The right fist of a toy robot is made in two halves, and the inner half alone holds the accessory. The outer half completes the hand. It must look like a clenched silver fist from outside.

The datum is the forearm's end face, on the seam; positions are (forward, down), in mm.

- The forearm's end wall, from −1 to 0, has an opening 3.1 deep on this side of the seam, 12.2 wide at that depth and 12.5 at the seam. The hollow behind it is free for at least 5 mm.
- The fist must not pull out under 20 N or turn in the forearm.
- The inner half is about 27 wide and ends about 24 forward. It has 2 mm holes, more than 3 deep, at (9, 7.5) and (5.5, −7.5).
- The halves are joined before the forearm closes round them, and are never opened again.
- 100,000 a year.

Moulding the fist apart from the forearm lets it be sprayed silver all over, with no mask. ABS takes the paint and the glue that joins the halves for good.

The body is a 1 mm shell, 26.7 mm wide and 10.5 mm deep. Four fingers at a pitch of 6.4 mm are stepped pads with drafted sides, so they draw straight out of the mould without undercuts. With a plain hollow, the pads next to the seam would be solid at the fingertips, 2.3 mm thick where the shell is 1 mm; they would cool slowly and sink, and silver paint shows every dent. So the hollow has a pocket behind each of these pads, 3.7 mm wide at the seam, 5 mm high from there and 1.3 mm further forward, which leaves about 1 mm of wall.

A neck 12 mm wide and 3 mm deep fills the forearm's opening with 0.1 mm of play, which grows to about 0.25 mm at each side by the seam, and its square shape stops the fist turning. Behind the forearm's wall it widens into a flange 16 mm wide, 6.5 mm deep and 1.6 mm thick. The flange overlaps the opening by about 1.8 mm at each side and 3.4 mm in depth, so the pull of 20 N is taken by plastic, not by glue.

Two dowels, 1.9 mm across and 3 mm long, enter the inner half's holes and keep the halves in line while the glue sets.

The part in CadQuery (millimetres):

```python
"""Right outer fist.

u (x) runs down, v (y) forward and h (z) outward from the seam. The forearm's end face, the datum, is at v = 41.
"""

import math
import cadquery as cq

WALL = 1
DRAFT = 1.5  # degrees, on faces that show
RIB_DRAFT = 0.6  # degrees, on ribs, bosses and wells
RIB = 0.9
GAP = 0.1  # between pieces that lie on each other
LEAD_IN = 0.4  # length of the bevel at the tip of a dowel
DOWEL_D, DOWEL_L = 2, 3  # pins that locate one half on the other
WRIST = 41
FIST = [(8, WRIST + GAP), (12.3, 45), (13, 52), (12.6, 64)]  # an arc through the first three
FIST_OUT = 10.5
FINGER_PITCH, KNUCKLE_V, FINGER_TIP_V = 6.4, 56.5, 65.3
TENON_HALF, TENON_T = 6, 3
FIST_DOWELS = [(7.5, 50), (-7.5, 46.5)]


def tan(degrees):
    return math.tan(math.radians(degrees))


def inset(outline, d):
    """The outline with every side moved inward by d."""
    out = []
    for i, p in enumerate(outline):
        after = outline[(i + 1) % len(outline)]
        a, b = (cq.Vector(v0 - v1, u1 - u0).normalized() for (u0, v0), (u1, v1) in ((outline[i - 1], p), (p, after)))
        mitre = (a + b) * (d / (1 + a.dot(b)))
        out.append((p[0] + mitre.x, p[1] + mitre.y))
    return out


def sides(outline, h):
    """The edges of the fist's outline at h."""
    p = [cq.Vector(u, v, h) for u, v in outline]
    return [
        cq.Edge.makeThreePointArc(p[0], p[1], p[2]),
        cq.Edge.makeLine(p[2], p[3]),
        cq.Edge.makeLine(p[3], p[4]),
        cq.Edge.makeLine(p[4], p[5]),
        cq.Edge.makeThreePointArc(p[5], p[6], p[7]),
        cq.Edge.makeLine(p[7], p[0]),
    ]


def flank(low, high):
    """The face between two edges: flat between lines, and ruled between arcs."""
    if low.geomType() == "LINE":
        points = [low.startPoint(), low.endPoint(), high.endPoint(), high.startPoint()]
        return cq.Face.makeFromWires(cq.Wire.makePolygon(points, close=True))
    return cq.Face.makeRuledSurface(low, high)


def root(grow):
    """Bodies begin a little under the parting, each at a depth of its own."""
    return -2 + 0.3 * grow


def fist_body(grow=0):
    """The palm and back of the fist, larger all round by grow."""
    outline = FIST + [(-u, v) for u, v in reversed(FIST)]
    levels = [
        (0, root(grow)),
        (0.25, FIST_OUT - 4.5 + grow),
        (1.2, FIST_OUT - 1.7 + grow),
        (3.3, FIST_OUT + grow),
    ]
    edges = [sides(inset(outline, d - grow), h) for d, h in levels]
    faces = [flank(*pair) for low, high in zip(edges, edges[1:]) for pair in zip(low, high)]
    faces += [cq.Face.makeFromWires(cq.Wire.assembleEdges(end)) for end in (edges[0], edges[-1])]
    return cq.Workplane(obj=cq.Solid.makeSolid(cq.Shell.makeShell(faces)))


def pad(u, v, width, length, h, edge=0.6, grow=0):
    """A mound with drafted sides and a bevelled top edge."""
    side = (h - edge) * tan(DRAFT)
    rise = h - edge + grow - root(grow)
    return (
        cq.Workplane("XY", origin=(u, v, root(grow)))
        .rect(width + 2 * grow, length + 2 * grow)
        .extrude(rise, taper=math.degrees(math.atan2(side, rise)))
        .faces(">Z")
        .wires()
        .toPending()
        .extrude(edge, taper=45)
    )


fist = fist_body()

# fingers
joint_w = FINGER_PITCH - 0.6
joint_l = FINGER_TIP_V - KNUCKLE_V - 1.5
joint_v = FINGER_TIP_V - joint_l / 2
for finger in range(4):
    u = (finger - 1.5) * FINGER_PITCH
    fist = fist.union(pad(u, joint_v, joint_w, joint_l, FIST_OUT - 4.5))
    fist = fist.union(pad(u, joint_v - 1.5, joint_w - 0.2, joint_l - 0.2, FIST_OUT - 1, 1.2))
    # a pocket behind the fingertip keeps the wall even
    fist = fist.cut(pad(u, joint_v, joint_w, joint_l, FIST_OUT - 4.5, grow=-WALL))

# the hollow, less the bosses of the dowels
room = fist_body(-WALL)
boss_r = (DOWEL_D + RIB) / 2
for at in FIST_DOWELS:
    room = room.cut(
        cq.Workplane(obj=cq.Solid.makeCone(boss_r, boss_r + 70 * tan(RIB_DRAFT), 70, cq.Vector(*at, 0)))
    )
fist = fist.cut(room)

# the tenon and its head
tenon = cq.Workplane("XY", origin=(0, WRIST - 1, 0)).rect(2 * TENON_HALF, 4).extrude(TENON_T)
head = (
    cq.Workplane("XY", origin=(0, WRIST - WALL - 1, 0))
    .rect(2 * TENON_HALF + 4, 1.6)
    .extrude(6.5, taper=DRAFT)
)
fist = fist.union(tenon).union(head)

# nothing but the dowels passes the parting
fist = fist.cut(cq.Workplane("XY", origin=(0, 50, -10)).box(60, 60, 10, centered=(True, True, False)))

stem_r, tip = (DOWEL_D - GAP) / 2, DOWEL_L - LEAD_IN
tip_r = stem_r - tip * tan(1)
dowel = (
    cq.Workplane("XZ")
    .polyline([(0, 0), (stem_r, 0), (tip_r, -tip), (tip_r - LEAD_IN * tan(40), -DOWEL_L), (0, -DOWEL_L)])
    .close()
    .revolve(360, (0, 0, 0), (0, 1, 0))
)
for at in FIST_DOWELS:
    fist = fist.union(dowel.translate((*at, 0)))

result = fist
```
